Inside a glass dome, a small video camera tilts 60° each way between the arms of a fork. This part holds the camera and turns with it.

Datum: tilt axis, midway between the arms; the camera looks along x.
- Fork arms: inner faces at ±15.5 mm.
- Two trunnions, 5.03 mm, pressed in from the ends, 6 mm deep. One drives with up to 0.22 N m; the camera's lead comes through the other.
- Camera: 19 mm diameter, 16 mm long, its back at x = 2.5.
- Stop: a fixed 2.5 mm pin in the lead-side arm, which is at -z, 11 mm from the axis, reaching 4 mm past its inner face. With the camera straight ahead it stands at 225° from x toward y.
- A 4 × 6 mm magnet in the same end, 11 mm from the axis, at 135° from x toward y. There it faces a Hall switch in the arm when the camera is straight ahead.
- Dome inside: 44 mm radius, centred 22 mm behind the axis.
- Tilt motor: between the arms, behind the drum, 17.4 mm from the axis at its nearest.
- Dry nitrogen. 40 a year.

A body that turns inside a dome is best round, so this is a 6061-T6 drum, 32 mm in diameter and 30 mm long. It leaves 0.5 mm at each arm, 1.4 mm to the motor and about 3 mm to the glass. The camera's front rim comes closer: it swings 20.8 mm from the axis and passes the glass at about 1.2 mm.

It is turned and reamed 5 mm right through in one go, so both trunnions lie on one line. Their 0.03 mm of interference holds them, and an M3 set screw also locks the driving one.

A flat 12 mm from the axis is milled for the camera's seat, 19.08 mm wide and 9.5 mm deep. A 14 mm hole goes on behind it and meets the axial bore, which lets the lead reach the camera. An M3 screw from the end clamps the camera.

The stop is an arc-shaped groove in the end face, 3 mm wide and 4 mm deep. Its ends meet the pin at 60° each way, where 0.22 N m presses with only 20 N. The magnet's hole is beside it, 4.1 mm wide for glue.

The model, in build123d:

```python
"""Camera drum. The tilt axis, called pan below, is z; the lens looks along x, and its lead comes in at -z."""

import math
from build123d import *

LEAD = 0.6
SLIP = 0.04
PAN_RANGE = 60
DRUM_D = 32
DRUM_W = 30
DRUM_FLAT = 12
LENS_D = 19
LENS_SEAT = 9.5
LENS_DEEP = 19.5
LENS_SCREW = 7.5
TRUNNION_FROM = 9
DRUM_BORE = 5
STOP_R, STOP_ANGLE, STOP_PIN, STOP_SLOT = 11, 135, (2.5, 10), (3, 4)  # a pin in the fork ends the pan in a groove of the drum
MAGNET = (4, 6)
HALL_HOLE = 4.1
PAN_HALL_R = 11
PAN_HALL_ANGLE = 45
X = Vector(1, 0, 0)
Z = Vector(0, 0, 1)


def at(origin, z=Z, x=None):
    """A place, by its origin and where its z and x axes point."""
    return Location(Plane(origin, x_dir=x, z_dir=z))


def polar(r, degrees):
    return r * math.cos(math.radians(degrees)), r * math.sin(math.radians(degrees))


def rounded_face(points):
    """The face within (x, y) corners; a third number is a chamfer, or a radius if it is negative."""
    spots, path = [Vector(p[0], p[1]) for p in points], []
    for k, (point, here) in enumerate(zip(points, spots)):
        size = point[2] if len(point) > 2 else 0
        back, on = (spots[k - 1] - here).normalized(), (spots[(k + 1) % len(spots)] - here).normalized()
        half = math.radians(back.get_angle(on)) / 2
        leg = size if size >= 0 else -size / math.tan(half)
        crest = here + (back + on).normalized() * size * (1 - 1 / math.sin(half)) if size < 0 else None
        path.append((here + back * leg, crest, here + on * leg))
    edges = []
    for (start, crest, end), following in zip(path, path[1:] + path[:1]):
        if crest is not None:
            edges.append(Edge.make_three_point_arc(start, crest, end))
        elif start != end:
            edges.append(Edge.make_line(start, end))
        if (following[0] - end).length > 1e-6:
            edges.append(Edge.make_line(end, following[0]))
    face = Face(Wire(edges))
    return face if face.normal_at().Z > 0 else -face


def half_section(points):
    """The sketch to revolve about z, from (diameter, z) corners, with chamfers and radii as above."""
    return Plane.XZ * rounded_face([(p[0] / 2, *p[1:]) for p in points])


class Drilled(BasePartObject):
    """A hole down -z to a depth."""

    def __init__(self, d, depth):
        super().__init__(Solid.make_cylinder(d / 2, depth, Plane.XY.offset(-depth)), mode=Mode.SUBTRACT)


def radial(d, z, degrees):
    return at((*polar(d / 2, degrees), z), (*polar(1, degrees), 0))


def drum_profile():
    return [(DRUM_BORE, -DRUM_W / 2, 0.2), (DRUM_D, -DRUM_W / 2, LEAD), (DRUM_D, DRUM_W / 2, LEAD), (DRUM_BORE, DRUM_W / 2, 0.2)]


DRUM_SCREW = radial(DRUM_D, (TRUNNION_FROM + DRUM_W / 2) / 2, 90)  # locks the driving trunnion
DRUM_MAGNET = at((*polar(PAN_HALL_R, PAN_HALL_ANGLE + 90), -DRUM_W / 2), -Z)
STOP_ARC = PAN_RANGE - math.degrees((STOP_SLOT[0] - STOP_PIN[0]) / 2 / STOP_R)  # from the groove's middle to that of each end
STOP_GROOVE = [polar(STOP_R, STOP_ANGLE + 90 + k * STOP_ARC) for k in (-1, 0, 1)]

with BuildPart() as drum:
    revolve(half_section(drum_profile()), Axis.Z)
    with Locations((DRUM_FLAT, 0, 0)):
        Box(DRUM_D, DRUM_D, DRUM_D, align=(Align.MIN, Align.CENTER, Align.CENTER), mode=Mode.SUBTRACT)
    with Locations(at((DRUM_FLAT, 0, 0), X)):
        CounterBoreHole(LENS_D / 2 - 2.5, LENS_D / 2 + SLIP, LENS_SEAT, LENS_DEEP)
    with Locations((LENS_SCREW, 0, DRUM_W / 2)):
        Drilled(3, DRUM_W / 2)
    with Locations(DRUM_SCREW):
        Drilled(3, DRUM_D / 2)
    with BuildSketch(Plane.XY.offset(-DRUM_W / 2)):
        SlotArc(Edge.make_three_point_arc(*STOP_GROOVE), STOP_SLOT[0])
    extrude(amount=STOP_SLOT[1], dir=Z, mode=Mode.SUBTRACT)
    with Locations(DRUM_MAGNET):
        Drilled(HALL_HOLE, MAGNET[1])

result = drum.part
```
